A steel tube of 19 mm outside and 17 mm bore carries cables through a gear unit's hollow shaft, whose 21 mm bore turns fast around it; this piece holds the tube's end true to the axis. From the unit's end face, the datum, there is a centring bore of 24 mm, 6 mm deep, with the spinning shaft just behind it, and two M3 threads, 5 mm deep, on a 32 mm circle. A grease nipple on the same face comes within 22 mm of the axis. The shaft ends 69 mm from the datum, and just beyond it a plastic plate with a 19.3 mm eye steadies the tube's free end. A plastic edge bush made for 19 mm tube must grip over 2.2 mm on the cable side, and 200 are needed a year.

The tube has only 1 mm of air to the fast shaft, so it must stand straight and central. That decides both shape and process: pilot and socket are turned in one chucking from 6061 bar, which puts them on one axis.

The pilot is 23.96 mm across and 5.5 long, so it enters the 24 mm bore and stays half a millimetre short of the shaft. The socket is 19.1 mm and runs 9.5 mm deep, through the pilot and into the flange. The 0.05 mm gap all round is for adhesive, and the length limits how far the tube can lean. Dry, that is still about 0.8 mm at the shaft's far end, out of 1 mm of air, so the tube must be held true to the pilot while the adhesive sets; the plate's eye then steadies its free end. The socket ends at a shoulder with a 17 mm bore, flush with the tube's inside, so the cables meet no step.

The flange is 40 mm across and 6 thick, which leaves 2 mm to the nipple, and has two holes for M3. On the cable side a 19 mm neck, 2.5 long, takes the bush.

The part in FreeCAD (millimetres):

```python
"""Small tube flange."""

import FreeCAD as App
import Part
from FreeCAD import Vector

Z = Vector(0, 0, 1)
PLAY = 0.04  # off the diameter of a spigot
LEAD = 0.5  # lead-in chamfer
CLEAR = {3: 3.4, 4: 4.5, 5: 5.5, 6: 6.6, 8: 9}

TUBES = {"J1": (32, 101, 9.5), "J2": (22, 210, 5.5), "J3": (22, 179, 5.5), "J4": (19, 82, 5.5)}
TUBE_WALL, TUBE_FLANGE_T, TUBE_SOCKET, TUBE_PILOT_WALL, BUSH_GRIP = 1, 6, 4, 2.5, 2.5


def eased(profile, size=LEAD):
    """A profile with a chamfer at each corner that is given as (radius, height, True)."""
    corners = []
    for before, here, after in zip(profile[-1:] + profile, profile, profile[1:] + profile[:1]):
        if here[2:]:
            corner = Vector(here[0], here[1], 0)
            for p in (before, after):
                end = corner + (Vector(p[0], p[1], 0) - corner).normalize() * size
                corners.append((round(end.x, 3), round(end.y, 3)))
        else:
            corners.append(here)
    return corners


def lathed(profile, *holes):
    points = [Vector(r, 0, z) for r, z in profile]
    piece = Part.Face(Part.makePolygon(points + points[:1])).revolve(Vector(0, 0, 0), Z, 360)
    return piece.cut(Part.makeCompound(holes))


def tube_flange_profile(axis):
    d, _, pilot_l = TUBES[axis]
    r, socket, mouth = d / 2, d / 2 + 0.05, d / 2 - TUBE_WALL
    pilot, neck = (d - PLAY) / 2 + TUBE_PILOT_WALL, TUBE_FLANGE_T + BUSH_GRIP
    return eased([
        (socket, -pilot_l, True),
        (pilot, -pilot_l, True),
        (pilot, 0),
        (r + 10.5, 0, True),
        (r + 10.5, TUBE_FLANGE_T, True),
        (r, TUBE_FLANGE_T),
        (r, neck),
        (mouth, neck),
        (mouth, TUBE_SOCKET),
        (socket, TUBE_SOCKET),
    ])


def tube_flange_holes(axis):
    pcd = TUBES[axis][0] + 13
    return [Part.makeCylinder(CLEAR[3] / 2, TUBE_FLANGE_T, Vector(x, 0, 0), Z) for x in (pcd / 2, -pcd / 2)]


result = lathed(tube_flange_profile("J4"), *tube_flange_holes("J4"))
Part.show(result)
```
